- Closes the top of the gap between a post's shell and the mast behind it, and carries the lower edge of a sign.
- Datum: top of two shell rails, on the mast's front plane; y up, z toward the shell.
- Rails: 3 mm thick, inner faces at x = ±49; they fill the gap's depth.
- Shell's back wall: z = 17, cut back to z = 17.4 above the rails' top.
- Mast: a recess 98 mm wide and 3 mm deep, to z = -3.
- Sign: ASA, 514 mm high and 0.8 mm thick, flat on the recess's floor, lower edge at y = 31, 45 g. The cap of the aluminium mast leaves 1 mm free above it.
- A cover's skirt hangs above y = 4, beyond z = 13.5.
- Dropped in from above before the mast is hung; the mast then keeps it there.
- Full sun and rain, -30 to 50 °C.
- 4,000 a year.

The load is only a 45 g sign, so fit and weather decide. ASA keeps its colour and toughness in the sun.

A 3 mm lip, 104 mm wide, lies on both rails and spans the gap with 0.2 mm free toward the mast and 0.6 mm toward the shell. It stays 1 mm below the skirt.

Above it stands a box, 97.4 mm wide, that enters the mast's recess to z = -2.8. The recess's sides hold it sideways with 0.3 mm of play. Its top edge, at y = 29.5, catches 0.6 mm of the sign's 0.8 mm thickness. Toward the shell it ends at z = 12, clear of the skirt.

Two crush pips, 1 mm high, stand on the lip's edge toward the shell at x = ±35. Without them the cap could slide 0.6 mm toward the shell, and the draft under its lip lets the top edge lean another 0.3 mm that way. The edge would then miss the sign by 0.3 mm, and the sign could drop behind the box. The pips reach z = 17.8, so the mast squeezes them by 0.2 mm and the box stays on the recess's floor. There its top edge catches the sign's full thickness, or 0.5 mm of it if the cap leans.

The top edge carries the sign 1.5 mm lower than the brief places it, to give a hot sign room. ASA outgrows the aluminium mast by about 0.072 mm per metre and kelvin, so at 70 °C in the sun the sign has gained 1.9 mm since 20 °C. With its lower edge at y = 31, only 1 mm would be free above it, and it would jam and buckle. At y = 29.5 it has 2.5 mm.

The box is hollow toward the mast, with walls about 2.5 mm thick. This avoids a sink-prone block, and the opening is hidden once the mast hangs. Drafted walls let it leave a two-plate mould without slides. The mould parts at the lip's face toward the mast, and from there the box's rim narrows toward the mast. Drafted like the rest of the box, the rim's underside would catch behind the lip, by 0.05 mm over 3 mm.

The part in build123d (millimetres):

```python
"""Adapter cap. Closes the gap between the shell's rails, and carries the sign. Y is up from the rails' top, Z forward from the mast's lips."""

from build123d import *

WALL = 3
DRAFT = 1
RIB_DRAFT = 0.6
BACK_Y = 106
RAIL_X = 49
RAIL_T = 3
RAIL_TOP = 1194
ADAPTER_PLAY = 0.2
MAST_Y = 166
MAST_HALF_D = 43
MAST_TOP = 1740
SIGN_H = 514
SIGN_BED = 40
SIGN_Z = MAST_TOP - SIGN_H - 2.5  # room for the sign to grow by 1.9 in the sun
PIP_X = 35
PIP_H = 1  # crush pips: the mast squeezes them by 0.2


def rect(x0, x1, y0, y1, r=0):
    with BuildSketch() as sketch:
        with Locations(((x0 + x1) / 2, (y0 + y1) / 2)):
            Rectangle(abs(x1 - x0), abs(y1 - y0))
        if r:
            fillet(sketch.vertices(), r)
    return sketch.sketch


def drawn(sketch, root, tip, draft=DRAFT, mode=Mode.ADD, on=Plane.XY):
    """Extrudes a sketch from root to tip, narrowing toward the tip."""
    plane = on.offset(root)
    extrude(plane * sketch, abs(tip - root), dir=plane.z_dir * (1 if tip > root else -1), taper=draft, mode=mode)


def coved(sketch, root, tip, r, mode=Mode.ADD):
    """A drafted cup or pocket, rounded where its wall meets its floor."""
    with BuildPart() as cup:
        drawn(sketch, root, tip)
        fillet(cup.edges().group_by(Axis.Z)[-1 if tip > root else 0], r)
    add(cup.part, mode=mode)


gap, half, top = MAST_Y - MAST_HALF_D - BACK_Y, RAIL_X - 0.3, SIGN_Z - RAIL_TOP
bed = SIGN_BED - MAST_HALF_D + ADAPTER_PLAY
with BuildPart() as cap:
    coved(rect(-half, half, 1, top, 3.5), ADAPTER_PLAY, gap - 5, 1.5)
    drawn(rect(-half, half, 1, top, 3.5), ADAPTER_PLAY, bed)  # the rim narrows toward the mast: the mould parts at the lip's back
    drawn(rect(-RAIL_X - RAIL_T, RAIL_X + RAIL_T, 0, WALL), ADAPTER_PLAY, gap - ADAPTER_PLAY, RIB_DRAFT)
    with Locations(*[(x, WALL / 2, gap - ADAPTER_PLAY - 0.5) for x in (-PIP_X, PIP_X)]):  # rooted 0.5 deep in the lip
        Cone(1.1, 0.2, PIP_H + 0.5, align=(Align.CENTER, Align.CENTER, Align.MIN))
    coved(rect(-half + 2.5, half - 2.5, WALL + 0.2, top - 2.5, 1.5), bed, gap - 7.5, 1, Mode.SUBTRACT)

result = cap.part
```
